Hollow shaft for the motor of a robot joint. All levels are from the joint's output face, z toward the motor.

From the bottom it carries:
- a lip seal for Ø22, z −7 to −3;
- the gear's wave generator, bore Ø22, z 0 to 16.5, with a 3 mm keyway for a 3 x 3 x 12 key; it pushes either way along the shaft;
- a lip seal for Ø25, z 45 to 49;
- ball bearings of 25 bore, 7 wide, from z 49.5 and z 106.5;
- a magnet rotor, bore Ø28, 42 long from z 59, bonded;
- an encoder hub, bore Ø22, resting at z 122;
- a brake pack up to z 138.4, pressed with 470 N toward both ends, driven like the hub by two flats 20 apart.

A Ø15 wire tube passes through without touching. Torque is up to 5.2 Nm, speed 2,020 rpm. 4,000 a year.

Everything has to slide on from one end or the other, so the diameters fall from the middle outward. A collar of about Ø30 at z 59 stops the rotor. The Ø27.9 body beside it ends in shoulders for the bearings, whose seats are ground 0.005 mm a side over size. The ends are Ø22.

The bore is 16 mm, which leaves the wire tube 0.5 mm a side. Torsion in a 22/16 tube is only 3.5 MPa at 5.2 Nm. The thin place is under the keyway: sunk 1.8 mm, it leaves 1.2 mm of wall. The key's force is 5,200 / 11 = 473 N, about 31 MPa on the keyway's side. I take 42CrMo4 for that wall and for the seal tracks.

Circlip grooves at z 0 and z 138.4 hold the wave generator against its shoulder and close the brake pack. The flats run from z 122 to the end. The shaft is turned, milled for flats and keyway, and ground.

CAD program (build123d, mm):

```python
"""Large motor shaft. Two flats on its upper end drive the encoder hub and the brake's pressure plates."""

from types import SimpleNamespace
from build123d import *

MOUTH_WALL = 5.5
SLIP = 0.02  # a side, off a pilot
BOND = 0.04  # a side, for adhesive
PRESS = 0.005  # a side, on a ground bearing seat
HEX_HEAD = {3: (5.5, 2), 4: (7, 2.8), 6: (10, 4), 8: (13, 5.3)}  # ISO 4017: over flats, high
WASHER = {3: (3.2, 7, 0.5), 4: (4.3, 9, 0.8), 6: (6.4, 12, 1.6), 8: (8.4, 16, 1.6)}  # ISO 7089: bore, across, thick
CAM_HUB = 2.5
CAM_KEY_Z = 3  # where the key begins; the wave generator sits between a shoulder and a circlip
KEYWAY_PRESS, KEYWAY_PLAY = 0.02, 0.2  # DIN 6885, tight seat P9: off the keyway's width, and on its length
CAM_SCREWS, CAM_FLAT, CAM_FLAT_LONG = (0, 90), 0.3, 4  # flats for two set screws, only on a shaft without a key; not used here
OUT_SEAL_Z, TUBE_SEAT = -3, 4
SEAL_LIP = 1
WIRE_TUBE_WALL = 1.5
WIRE_TUBE_STEP = 0.5
SHIELD_T = 4
SHIELD_LIP = 1.5
PRELOAD_GAP = 1
POST_LONG = 27
BOSS_H = 4
BOARD_T = 1.6
COVER_T = 1.52
BUSH_FLANGE = 1.6
BUSH_JOURNAL = 3.3
BUSH_END_PLAY = 0.5
HUB_GAP = 0.4
HUB_BODY = 4
HUB_NECK = 1
DISC_SEAT = 1
SENSOR = (14, 16, 5)  # magnetic read head, beside its ring
SENSOR_GAP = 0.4
MAGNET_T = 5
MAGNET_WALL = 3
STAR_T = 1.9
PRESSURE_T = 1.21
FRICTION_T = 0.8
BRAKE_SPRING_FITTED = 5
SHIM_T = 0.5
GUIDE_ROOM = 7
ROD_R = 1
FLAT_RING_T = 1.3
FLAT_RING_SQUEEZE = 0.5
END_BEAD_T = 0.9
TIE_FROM_EDGE = 6.5


class JointSize(SimpleNamespace):
    """The sizes of one joint module, and the levels that follow from them."""

    def __init__(self, **sizes):
        super().__init__(**sizes)
        self.port_r = self.r - 0.5
        self.inner_r = self.r - self.wall
        self.gear_top = self.race_z + self.race_h + self.brim_t
        self.front_z = self.gear_top + SEAL_LIP + self.seal_h + 0.5
        self.rear_z = self.deck - SHIELD_LIP - PRELOAD_GAP - self.bearing_h
        self.can_top = self.deck - SHIELD_T
        self.can_r = self.stator_r + self.wall
        self.board_z = self.deck + BOSS_H
        self.board_top = self.board_z + BOARD_T
        self.board_r = self.inner_r - 1
        self.hub_z = self.board_top + HUB_GAP
        self.disc_z = self.hub_z + HUB_BODY
        self.hub_r = self.spring_r + DISC_SEAT
        self.shim_z = self.disc_z + HUB_NECK
        self.spring_z = self.shim_z + SHIM_T
        self.pressure_z = self.spring_z + BRAKE_SPRING_FITTED
        self.star_z = self.pressure_z + PRESSURE_T + FRICTION_T
        self.clip_z = self.star_z + STAR_T + FRICTION_T + PRESSURE_T
        self.shaft_top = self.clip_z + 2.5
        self.shaft_foot = OUT_SEAL_Z - self.seal_h
        self.boss_z = self.shaft_foot - TUBE_SEAT
        self.cover_z = self.board_top + POST_LONG
        self.magnet_z = self.cover_z - BUSH_FLANGE - BUSH_END_PLAY - MAGNET_T
        self.magnet_r = self.tube_r + MAGNET_WALL
        self.wire_r = self.tube_r + WIRE_TUBE_STEP - WIRE_TUBE_WALL
        self.tube_top = self.cover_z - BUSH_FLANGE + BUSH_JOURNAL - BUSH_END_PLAY
        self.cover_top = self.cover_z + COVER_T
        self.pin_at = self.disc_r + GUIDE_ROOM
        self.star_r = self.pin_at - ROD_R - 1
        self.cover_r = self.pin_at + 2
        self.tie_at = self.cover_r - TIE_FROM_EDGE
        self.sensor_at = self.magnet_r + SENSOR_GAP + SENSOR[0] / 2
        self.collar_z = self.flange_t + WASHER[self.bolt][2] + HEX_HEAD[self.bolt][1] + 0.1 + END_BEAD_T
        self.band_r = self.r - FLAT_RING_T
        self.band_free = self.band_gap + FLAT_RING_SQUEEZE
        self.key_seat = self.port_r - 0.4
        self.mouth_r = self.spigot_r - MOUTH_WALL
        self.lid_angles = [(k + 0.5) * 360 / len(self.lid_posts) for k in range(len(self.lid_posts))]


LARGE = JointSize(
    name="Large", r=75, port_z=89.3, port_x=86.7, wall=4, rim=144.5, rim_slope=17.5, top=168, top_slope=6, crown=10, lid_at=66, lid_posts=(18, 12, 6, 6, 12, 18),
    bolt=6, bolts=10, bolt_at=67, bolt_length=16, twist=10, flange_t=4, seam=11, band_gap=3, spigot_r=60, key_length=16, collar_r=69, collar_t=2.5,
    gear=32, gear_r=71, race_r=58, race_z=17, race_h=23.4, brim_t=3.6, spline_r=55, teeth_r=41, teeth_h=14, ring_h=13,
    gear_bolt=5, gear_bolts=12, gear_bolt_at=66, gear_bolt_length=35, out_bolts=16, out_bolt_at=50, out_bolt_length=16, brim_ring=(115, 2), spline_ring=(87, 1.5),
    stator_r=50, rotor_r=29.5, stack_z=59, stack_h=42, turns_h=8, deck=116, shield_bolts=4,
    bearing="6805", shaft_r=12.5, bearing_r=18.5, bearing_h=7, bearing_mid=14.4, end_r=11, bore_r=8, tube_r=7, seal_h=4, seal_r=16, out_seal_r=14,
    clip_r=10.5, clip_t=1.2, cam_key=(3, 12, 1.8), flats=20, spring_r=15, spring_t=0.48, spring_turns=7, spring_free=7.7, spring_newtons=470, shim_r=15,
    disc_r=29, star=(6, 13, 8), head_angle=120, pin_angle=240, flat_x=62,
    sockets={"J1": (50, 183), "J2": (53, -7), "J3": (50, 197), "J4": (54, -19), "J5": (52, 15), "J6": (54, 254), "J7": (46, 166)})
UP = (Align.CENTER, Align.CENTER, Align.MIN)


def radial(r, angle, z):
    """A place whose z points away from the axis."""
    return Pos(0, 0, z) * Rot(0, 0, angle) * Pos(r, 0, 0) * Rot(0, 90, 0)


def profile(*corners):
    """A half section through corners (r, z). A third number breaks that corner: a chamfer, or a radius if negative."""
    with BuildSketch(Plane.XZ) as half:
        with BuildLine():
            Polyline(*[corner[:2] for corner in corners], close=True)
        make_face()
        for r, z, size in (corner for corner in corners if len(corner) == 3):
            vertex = half.vertices().sort_by_distance((r, z, 0))[0]
            if size > 0:
                chamfer(vertex, size)
            else:
                fillet(vertex, -size)
    return half.sketch


def key_place(s):
    """The middle of the keyway's floor, x along the shaft."""
    _, long, sunk = s.cam_key
    return radial(s.end_r - sunk, 0, CAM_KEY_Z + long / 2)


def keyway(s):
    wide, long, _ = s.cam_key
    with BuildSketch(mode=Mode.PRIVATE) as slot:
        SlotOverall(long + KEYWAY_PLAY, wide - KEYWAY_PRESS)
    return slot.sketch


def clip_grooves(s):
    """Over the brake, and under a keyed wave generator."""
    return [(s.clip_z - 0.1, s.clip_z + s.clip_t)] + ([(-s.clip_t, 0.1)] if s.cam_key else [])


s = LARGE

seat, land, end = s.shaft_r + PRESS, s.bearing_mid - 0.4 - BOND, s.end_r - SLIP / 2
with BuildPart() as shaft:
    revolve(profile((s.bore_r, s.shaft_foot + 0.5), (end, s.shaft_foot + 0.5, 0.3), (end, CAM_HUB + s.teeth_h), (seat, CAM_HUB + s.teeth_h, 0.3),
                    (seat, s.front_z + s.bearing_h), (land, s.front_z + s.bearing_h), (land, s.stack_z - 1.2), (land + 1.2, s.stack_z - 1.2), (land + 1.2, s.stack_z), (land, s.stack_z),
                    (land, s.rear_z, 0.3), (seat, s.rear_z), (seat, s.hub_z, 0.3), (s.end_r - SLIP, s.hub_z), (s.end_r - SLIP, s.shaft_top, 0.3), (s.bore_r, s.shaft_top)), Axis.Z)
    for low, high in clip_grooves(s):
        revolve(profile((s.clip_r, low), (s.end_r, low), (s.end_r, high), (s.clip_r, high)), Axis.Z, mode=Mode.SUBTRACT)
    with Locations((0, 0, s.hub_z)), GridLocations(0, s.flats + 2, 1, 2):
        Box(s.flats, 2, s.shaft_top - s.hub_z, align=UP, mode=Mode.SUBTRACT)
    if s.cam_key:
        extrude(key_place(s) * keyway(s), amount=s.cam_key[0], mode=Mode.SUBTRACT)
    else:
        with Locations([radial(s.end_r - CAM_FLAT, angle, 0) for angle in CAM_SCREWS]):
            Box(CAM_FLAT_LONG, s.end_r, 1, align=UP, mode=Mode.SUBTRACT)

result = shaft.part
```
